End plate of a direct-drive camera motor: it joins magnet shell, shaft and camera cradle. Depths run from the shell's end face toward the cradle; millimetres.

- Shell: 20 outside, 19 bore. A magnet ring inside it ends 1 mm short of its end face.
- Shaft: 2.00 across, ending at depth 2.6. A bearing's inner ring, 2.9 across, ends at depth 0.4 and must be held there; its outer ring must not be touched.
- The bearing's fixed sleeve, 7 across, also ends at 0.4. The windings, out to radius 7.4, end 0.3 before the shell's end face.
- Cradle: a flat face at depth 1.5, a 3.5 centring bore, and three M1.4 screws at radius 7.2.
- Torque 5 mN m. Dust must not enter from the cradle's side.
- 1,500 yearly.

Everything here must run true to the shaft, so the plate is turned from 6061-T6, with spigot, rim and shaft hole cut in one chucking. It is then recessed and tapped on the mill.

The spigot, 18.98 mm across and 1 mm long, centres the shell and ends where the magnet begins. On the other side a hub of 3.47 mm, 1.1 mm high, centres the cradle. It also lengthens the grip on the shaft to about 2 mm. The bore is 1.98 mm, 0.02 mm tight. That is 1 % strain, past the aluminium's elastic limit, so the joint is pressed once and not reused.

The hub's inner end is 2.9 mm across, so it touches only the bearing's inner ring. Round it the plate is recessed 0.9 mm, which clears the fixed sleeve by 0.5 mm. The web left is 0.6 mm and unbroken except for the screw holes, so dust stays out. Three pads keep the full 1.5 mm for the threads.

The part in build123d (millimetres):

```python
"""Rotor bell. Closed, so that no dust reaches the bearings or the air gap from the cradle's side."""

from math import cos, radians, sin
from build123d import *

DRUM_D = 20
SEAM = 0.15  # chamfer at the drum's seams
LEAD_IN = 0.2  # chamfer at seats and spigots
SEAT_GAP = 0.02  # on diameter, for retaining compound
SCREW_D = 1.4
ARM_X = -20.5
FLOOR_DEEP = 1.9
CUTTER_R = 0.8  # inside corners of the small pockets
MOTOR_BEARING = (2, 5, 2.3)  # 682ZZ
SLEEVE_L = 6.5
SLEEVE_X = ARM_X + FLOOR_DEEP
NOSE_X = SLEEVE_X + SLEEVE_L
CAN_X, CAN_L = -17.4, 4.9
CAN_BORE = 19
BELL_X, BELL_T = CAN_X + CAN_L, 1.5
BELL_SPIGOT, BELL_SPIGOT_BORE, BELL_RECESS_D, BELL_WEB, BELL_BOSS_D, BELL_PAD_D = 1, 17.8, 17.6, 0.6, 2.9, 3
ROTOR_SCREWS = 3
ROTOR_SCREW_R = 7.2
PILOT_D, PILOT_H, PILOT_FIT = 3.5, 1.1, 0.03  # the bell's hub centres the cradle
SHAFT_D, SHAFT_PRESS, SHAFT_LEAD_IN = MOTOR_BEARING[0], 0.02, 0.1
SHAFT_BORE = SHAFT_D - SHAFT_PRESS


def polar(r, angle):
    return r * cos(radians(angle)), r * sin(radians(angle))


def section(*corners):
    """The half section of a round piece, as (diameter, z)."""
    with BuildSketch(Plane.XZ, mode=Mode.PRIVATE) as sketch:
        with BuildLine():
            Polyline([(d / 2, z) for d, z in corners], close=True)
        make_face()
    return sketch.sketch


ROTOR_HOLES = [polar(ROTOR_SCREW_R, k * 360 / ROTOR_SCREWS) for k in range(ROTOR_SCREWS)]


def bell_recess():
    """Between the hub's boss and the pads of the three screws."""
    with BuildSketch(mode=Mode.PRIVATE) as sketch:
        Circle(BELL_RECESS_D / 2)
        with PolarLocations(2 * ROTOR_SCREW_R, ROTOR_SCREWS):
            SlotCenterToCenter(2 * ROTOR_SCREW_R, BELL_PAD_D, mode=Mode.SUBTRACT)
        fillet(sketch.vertices().filter_by(lambda v: abs(Vector(v).length - BELL_RECESS_D / 2) < 0.01), CUTTER_R)
        Circle(BELL_BOSS_D / 2, mode=Mode.SUBTRACT)
    return sketch.sketch


fit, pilot, boss, top, c = CAN_BORE - SEAT_GAP, PILOT_D - PILOT_FIT, NOSE_X - BELL_X, BELL_T + PILOT_H, LEAD_IN
with BuildPart() as bell:
    revolve(section((SHAFT_BORE, boss + SHAFT_LEAD_IN), (SHAFT_BORE + 2 * SHAFT_LEAD_IN, boss), (BELL_BOSS_D, boss), (BELL_BOSS_D, 0),
                    (BELL_SPIGOT_BORE, 0), (BELL_SPIGOT_BORE, -BELL_SPIGOT), (fit - 2 * c, -BELL_SPIGOT), (fit, c - BELL_SPIGOT), (fit, 0),
                    (DRUM_D - 2 * SEAM, 0), (DRUM_D, SEAM), (DRUM_D, BELL_T - SEAM), (DRUM_D - 2 * SEAM, BELL_T),
                    (pilot, BELL_T), (pilot, top - c), (pilot - 2 * c, top), (SHAFT_BORE, top)), axis=Axis.Z)
    extrude(bell_recess(), amount=BELL_T - BELL_WEB, dir=(0, 0, 1), mode=Mode.SUBTRACT)
    with BuildSketch():
        with Locations(*ROTOR_HOLES):
            Circle(SCREW_D / 2)
    extrude(amount=BELL_T, mode=Mode.SUBTRACT)

result = bell.part
```
